This is the core of a hand-tightened drill chuck, 100,000 a year, which carries 8 N m of drive and 4 kN of rearward thrust from a ring round it. Measured from its tail face, it takes a 1/2-20 UNF stud 15.5 mm long, an M6 x 20 screw into that stud (head 10 mm across, 6 mm high), 13 mm drill shanks from the nose, and three 6.95 mm jaws at 15° whose axes meet at 71 mm. Round it sit a hand sleeve (64 teeth of module 0.3 up to 7 mm, a 20.1 mm bore, and 1 mm barbs of 19.3 mm bore ending at a stop at 15.3 mm), the thrust ring (bore 30.4 mm, back at 26.2 mm), a ball cage (bore 29.4 mm, centred at 28.7 mm), a nut that screws onto the jaws' backs (race at 30 mm, smallest bore 23.86 mm), a pressed retainer (23.45 JS7, stop at 46.5 mm), and a turning sleeve (bore 22.25 mm) kept by a DIN 7993 A22 ring at 57.5 mm.

Everything here but the jaw bores shares one axis, so I turn the body from C45 bar in two chuckings, with thrust seat, cage pilot, barrel and nose cut in the same one. The thrust lands on a 35 mm flange. Its back slopes at 15°, square to the jaw bores, so the drill meets a square face. The bores are reamed to 7 mm, giving the jaws 0.05 mm of play.

They break out through the barrel, which lets the jaws' backs be reached from outside. A neck of 21.5 mm trims the feather edges there. In front of it the barrel is whole and finish turned to 23.5 js7 for the pressed retainer.

Inside, the 1/2-20 thread is 17.5 mm deep in a hole drilled to 23 mm, which leaves room under the tap. A web at least 3.1 mm thick remains for the screw's head. The bit bore is 13.4 mm. The tail's 64 teeth are hobbed, and a 1.2 mm groove in front of a 20 mm land takes the barbs.

CAD program (FreeCAD, mm):

```python
"""Body."""

import math
import FreeCAD as App
import Part
from FreeCAD import Vector

MOUNT_D = 12.7
HEAD_H = 6
SCREW_Z = 27
SCREW_HOLE = 6.6
HEAD_HOLE = 11
JAWS = 3
JAW_ANGLE = 15
APEX_Z = 71
JAW_BORE = 7
SLOPE = math.tan(math.radians(JAW_ANGLE))
NUT_Z = 30
EDGE = 0.2
BALL_D = 2.5
TRACK_R = 1.4
CONTACT_ANGLE = 20
CAGE_BORE = 29.4
CAGE_PLAY = 0.3
RING_BORE = 30.4
RING_T = 1.3
RING_PLAY = 0.2
TRACK_SHIFT = (TRACK_R - BALL_D / 2) * math.sin(math.radians(CONTACT_ANGLE))  # of each track's centre off the ball circle
RACE_GAP = 2 * TRACK_R - 2 * TRACK_SHIFT / math.tan(math.radians(CONTACT_ANGLE))
RING_Z = NUT_Z - RACE_GAP - RING_T
TAIL_D, TAIL_L = 18.4, 1.2
SERRATIONS, MODULE = 64, 0.3
SERRATION_END_Z, LAND_D, LAND_L = 7, 20, 1  # serration and land carry the two ends of the rear sleeve's hub
CATCH_D, CATCH_Z = 19, 14.1  # groove between land and shoulder for the rear sleeve's barbs
SHOULDER_D, SHOULDER_Z, WAIST_D, WAIST_Z, FLANGE_D = 22, 15.3, 18, 22, 35
SEAT_L, PILOT_END_Z, BARREL_D, BARREL_END_Z = 1.4, 29.2, 23.5, 46.5
NECK_D, NECK_Z, NECK_END_Z = 21.5, 37, 42.5  # trims the feather edges where the jaw bores break out of the barrel
NOSE_D, NOSE_Z, NOSE_CHAMFER = 22, 60, 0.5
BIT_BORE, BIT_FLOOR_Z = 13.4, SCREW_Z + HEAD_H
MOUNT_DEPTH, MOUNT_DRILL, MOUNT_DRILL_DEPTH = 17.5, 11.5, 23
MOUNT_MOUTH_D, MOUNT_MOUTH_L = 13, 2  # clears the stud's plain neck
CLIP_WIRE = 2
CLIP_GROOVE_R = 1.1
CLIP_Z = 57.5
SERRATION_D = MODULE * (SERRATIONS + 2)
JAW_PLACES = [
    App.Placement(Vector(0, 0, 0), App.Rotation(Vector(0, 0, 1), 360 * k / JAWS))
    * App.Placement(Vector(0, 0, APEX_Z), App.Rotation(Vector(0, 1, 0), -JAW_ANGLE))
    for k in range(JAWS)
]


def drill_point(d):
    """Height of a 140 degree drill's point."""
    return d / 2 * math.tan(math.radians(20))


def serration():
    """Section of the body's serrated tail."""
    tip, root, step = SERRATION_D / 2, SERRATION_D / 2 - 2.25 * MODULE, 2 * math.pi / SERRATIONS
    tooth = [(root, -3 / 8), (tip, -1 / 8), (tip, 1 / 8), (root, 3 / 8)]
    return [(r * math.cos((k + part) * step), r * math.sin((k + part) * step)) for k in range(SERRATIONS) for r, part in tooth]


def body_rear():
    """Outline (r, z) from the tail face to the flange, whose back is square to the jaw bores."""
    tail, crest, waist, land, shoulder, flange = (d / 2 for d in (TAIL_D, SERRATION_D, WAIST_D, LAND_D, SHOULDER_D, FLANGE_D))
    return [(tail, 0), (tail, TAIL_L), (crest, TAIL_L + crest - tail), (crest, SERRATION_END_Z), (waist, SERRATION_END_Z + 1),
            (waist, CATCH_Z - 2 * LAND_L), (land, CATCH_Z - LAND_L), (land, SHOULDER_Z), (shoulder, SHOULDER_Z),
            (shoulder, SHOULDER_Z + 0.5), (waist, SHOULDER_Z + 0.5 + shoulder - waist), (waist, WAIST_Z), (flange, WAIST_Z + (flange - waist) * SLOPE), (flange, RING_Z)]


def body_front():
    """Outline from the flange to the nose face: ring seat, cage pilot, barrel and nose."""
    seat, pilot, barrel, neck, nose = (d / 2 for d in (RING_BORE - RING_PLAY, CAGE_BORE - CAGE_PLAY, BARREL_D, NECK_D, NOSE_D))
    return [(seat, RING_Z), (seat, RING_Z + SEAT_L), (pilot, RING_Z + SEAT_L), (pilot, PILOT_END_Z), (barrel, PILOT_END_Z),
            (barrel, NECK_Z), (neck, NECK_Z + barrel - neck), (neck, NECK_END_Z - barrel + neck), (barrel, NECK_END_Z),
            (barrel, BARREL_END_Z - 2 * EDGE), (barrel - EDGE, BARREL_END_Z), (nose, BARREL_END_Z),
            (nose, NOSE_Z - NOSE_CHAMFER), (nose - NOSE_CHAMFER, NOSE_Z)]


def body_bores():
    """Outline back along the axis: bit bore, screw seat, web and mounting thread."""
    bit, head, passage, core, mount, mouth = (d / 2 for d in (BIT_BORE, HEAD_HOLE, SCREW_HOLE, MOUNT_DRILL, MOUNT_D, MOUNT_MOUTH_D))
    return [(bit, NOSE_Z), (bit, BIT_FLOOR_Z), (head, BIT_FLOOR_Z - drill_point(BIT_BORE - HEAD_HOLE)), (head, SCREW_Z), (passage, SCREW_Z),
            (passage, MOUNT_DRILL_DEPTH + drill_point(MOUNT_DRILL - SCREW_HOLE)), (core, MOUNT_DRILL_DEPTH), (core, MOUNT_DEPTH),
            (mount, MOUNT_DEPTH), (mount, MOUNT_MOUTH_L), (mouth, MOUNT_MOUTH_L), (mouth, 0)]


outline = [Vector(r, 0, z) for r, z in body_rear() + body_front() + body_bores()]
body = Part.Face(Part.makePolygon(outline + outline[:1])).revolve(Vector(0, 0, 0), Vector(0, 0, 1), 360)

clip_groove = Part.makeTorus(NOSE_D / 2 - CLIP_WIRE / 2 + CLIP_GROOVE_R, CLIP_GROOVE_R, Vector(0, 0, CLIP_Z))

catch_l = SHOULDER_Z - CATCH_Z
catch_groove = Part.makeCylinder(SHOULDER_D - CATCH_D / 2, catch_l, Vector(0, 0, CATCH_Z)).cut(
    Part.makeCylinder(CATCH_D / 2, catch_l, Vector(0, 0, CATCH_Z))
)

section = [Vector(x, y, 0) for x, y in serration()]
teeth = Part.Face(Part.makePolygon(section + section[:1])).extrude(Vector(0, 0, SERRATION_END_Z + TAIL_L))
tooth_gaps = Part.makeCylinder(SHOULDER_D / 2, SERRATION_END_Z + TAIL_L).cut(teeth)

body = body.cut(clip_groove).cut(catch_groove).cut(tooth_gaps)

jaw_bore_l = APEX_Z - WAIST_Z + JAW_BORE
jaw_bore = Part.makeCylinder(JAW_BORE / 2, jaw_bore_l, Vector(0, 0, -jaw_bore_l))
for place in JAW_PLACES:
    body = body.cut(jaw_bore.transformed(place.toMatrix()))

result = body.removeSplitter()
Part.show(result)
```
